- One sheet of the stator core in an outer-rotor drone motor. The core is about 15 mm long.
- It stands still; the field alternates at up to 1,400 Hz (28 poles at 6,000 rpm).
- Centre: a 39.96 mm aluminium seat with a round keyway, 4 mm across, centred on radius 20.9 mm.
- Outside: magnets rotate on an inside diameter of 62.8 mm.
- Winding: 24 coils, one to a tooth, each four turns of six 0.6 mm strands, laid in from outside. The coil side is 1.2 mm thick at radius 23 and 2 mm at radius 29.3, over 0.2 mm of insulation.
- Peak torque on the whole core: 3.1 N m.
- The core is varnished, but gets wet.
- 860,000 sheets a year.

At 1,400 Hz thick sheet would waste power in eddy currents, so I take 0.35 mm M270-35A with a thin phosphate coat between sheets. Forty-three make 15.05 mm. At 860,000 a year a progressive die is the only sensible tool: slots, then bore with key, then the outline.

The outside is 62 mm, which leaves 0.4 mm of air. Teeth are 3 mm wide with parallel sides. At radius 23 that leaves about 3 mm of slot, just enough for two coil sides and their insulation. The back ring is 2.5 mm wide. Tooth tips spread to leave a 1.8 mm mouth, through which the 0.6 mm strands still pass.

A round tab of 3.9 mm fits the keyway. At the seat the full torque is about 160 N, or under 4 N for each sheet's tab. Slot corners are rounded to 0.3 mm to spare punch and insulation.

CAD program (build123d, mm):

```python
"""Stator lamination."""

import math
from build123d import *

STATOR_D = 62
SHEET_T = 0.35
TEETH = 24
STATOR_BORE = 40
YOKE_R = 22.5
TOOTH_W = 3
TIP_R = 29.8
SLOT_MOUTH = 1.8
KEY_D = 4
KEY_R = 20.9
TOOTH_ANGLE = 360 / TEETH


def polar(r, angle):
    return r * math.cos(math.radians(angle)), r * math.sin(math.radians(angle))


def stator_slot(coat=0):
    with BuildSketch() as slot:
        Circle(TIP_R - coat)
        Circle(YOKE_R + coat, mode=Mode.SUBTRACT)
        apex = (TOOTH_W / 2 + coat) / math.sin(math.pi / TEETH)
        x, y = polar(STATOR_D, TOOTH_ANGLE / 2)
        Polygon((apex, 0), (apex + x, -y), (apex + x, y), align=None, mode=Mode.INTERSECT)
        with Locations((STATOR_D / 2, 0)):
            Rectangle(4, SLOT_MOUTH - 2 * coat)
        if not coat:
            fillet([v for v in slot.vertices() if abs(v.Y) > SLOT_MOUTH / 2 + 0.1], 0.3)
    return slot.sketch


with BuildPart() as part:
    with BuildSketch():
        Circle(STATOR_D / 2)
        Circle(STATOR_BORE / 2, mode=Mode.SUBTRACT)
        with Locations((-KEY_R, 0)):
            Circle(KEY_D / 2 - 0.05)
        with PolarLocations(0, TEETH, 180 / TEETH):
            add(stator_slot(), mode=Mode.SUBTRACT)
    extrude(amount=SHEET_T)

result = part.part
```
